Four 12 mm pillars carry a shaking platform up through the wet floor of an incubator's chamber, and each needs a seal in its 22 mm hole in 1 mm stainless sheet, 2,400 a year. The pillar circles 0.75 mm off the hole's middle without turning, at up to 1,250 rpm for 10,000 hours (750 million cycles), in moist air at 50 °C and with wipes of 70% ethanol. Measured from the floor's upper face, the platform's underside is 27 mm up and the door's sill 6 mm up, where a spill must run out before it can pass the seal; insulation leaves 32 mm across below the floor, and the chamber is lowered with its seals in place over pillars whose ends are chamfered 0.4 mm.

The seal has to follow the orbit without rubbing, so it is a flexible sleeve fixed at both ends. Silicone suits the warmth, the moisture and the flexing. It is pressed in a mould, and is soft enough to strip out of its own groove.

- **Height:** 22 mm, which is 16 mm above the sill and 5 mm below the platform.
- **Neck:** an 11.6 mm bore, 3 mm high, grips the 12 mm pillar. As the pillar does not turn, the neck moves with it. A cone below leads the pillar in.
- **Wall:** about 2 mm thick and some 16 mm long between neck and flange, so it leans only 0.75 / 16, or 2.7°. Its 17 mm bore at the foot still clears the pillar by 1.75 mm at the end of the throw.
- **Groove:** 0.6 mm wide and 22.8 mm across, so it presses on both faces of the sheet and on the hole's edge.

The flexing life is still to be tested.

CAD program (CadQuery, mm):

```python
"""Floor boot."""

import cadquery as cq

T = 1
PILLAR_D = 12
COLLAR_HOLE = 22
BOOT_H, BOOT_WALL, BOOT_NECK, BOOT_BORE = 22, 2, 3, 11.6
BOOT_SQUEEZE = 0.4  # its groove presses on the floor's faces and on the edge of the hole


def make_boot():
    """Snaps into the chamber's floor, and grips a pillar well above the door's sill; its wall follows the orbit. It stands as moulded"""
    waist, bore, neck = COLLAR_HOLE / 2, PILLAR_D / 2 + 2.5, BOOT_H - BOOT_NECK
    return (
        cq.Workplane("XZ")
        .polyline([
            (bore, -T - 2),
            (waist + 2, -T - 2),
            (waist + 2, -T),
            (waist + BOOT_SQUEEZE, -T),
            (waist + BOOT_SQUEEZE, -BOOT_SQUEEZE),
            (waist + 3, -BOOT_SQUEEZE),
            (waist + 3, 2),
            (bore + BOOT_WALL, 3),
            (bore - 1 + BOOT_WALL, BOOT_H - 1),
            (BOOT_BORE / 2, BOOT_H),
            (BOOT_BORE / 2, neck),
            (bore - 1, neck - 1),
            (bore, 2),
        ])
        .close()
        .revolve(360, (0, 0, 0), (0, 1, 0))
    )


result = make_boot()
```
